A robot's cables leave the top of a plastic liner and rise to a clamp. Chips and coolant must not fall into the liner, so the gap needs a flexible closure. Liner and clamp turn together; inside, loose wires twist by up to 170° each way and must stay free.

Datum is the liner's upper end, on its axis, z up. The liner is 54.1 mm across outside and stands free from z = −24 to 0. The cable bundle is wrapped to 25 mm where it is clamped. The clamp is a cushioned clip of 30 mm bore and 12 mm width, centred at z = 125, and it has to hold the bundle through your part. At the liner a hose clip with a 9 mm band, for 50 to 70 mm, is available.

Expect mineral oil, coolant and 10 to 40 °C, three shifts a day. We build 1,500 robots a year, with one each.

Both ends turn together, so the boot needn't twist. It has to seal at two diameters and leave the wires room between them. That makes a plain cone with a cuff below and a neck above, moulded in nitrile rubber because of the oil.

The cuff is 53.5 mm inside, 0.6 less than the liner, so it grips before the hose clip goes on. It is 24 mm long and covers the liner's top 20 mm, which leaves room for the 9 mm band. The neck is 25 mm inside and 29 mm long, and the 12 mm clamp sits within it, 3 mm from the upper end. The wall of 2.5 mm brings the neck to 30 mm, the clamp's bore, so the clamp squeezes rubber and bundle together.

Between them the cone narrows over 101 mm, and liquid runs down its outside. The inside only widens toward the cuff, so the mould's core pulls out in one direction, and the mould parts at the cuff's rim.

The part in FreeCAD (millimetres):

```python
"""Harness boot. The liner's upper end, the brief's datum, lies at z = 440 here."""

import FreeCAD as App
import Part
from FreeCAD import Vector

TURRET_CLIP_Z = 565
LINER_SEAT = 54
BOOT_Z, BOOT_WALL, BOOT_STRETCH = (420, 444, TURRET_CLIP_Z - 20, TURRET_CLIP_Z + 9), 2.5, 0.5  # ends of cuff, cone and neck
MAIN_BUNDLE = 25
BOOT_CUFF = LINER_SEAT - BOOT_STRETCH


def round_body(profile):
    """A solid of revolution about the z axis, through (radius, height)."""
    points = [Vector(r, 0, h) for r, h in profile]
    section = Part.Face(Part.makePolygon(points + points[:1]))
    return section.revolve(Vector(0, 0, 0), Vector(0, 0, 1), 360)


BOOT_INSIDE = list(zip((BOOT_CUFF / 2, BOOT_CUFF / 2, MAIN_BUNDLE / 2, MAIN_BUNDLE / 2), BOOT_Z))
BOOT_OUTSIDE = [(radius + BOOT_WALL, z) for radius, z in BOOT_INSIDE]

boot = round_body(BOOT_OUTSIDE + BOOT_INSIDE[::-1])

result = boot
Part.show(result)
```
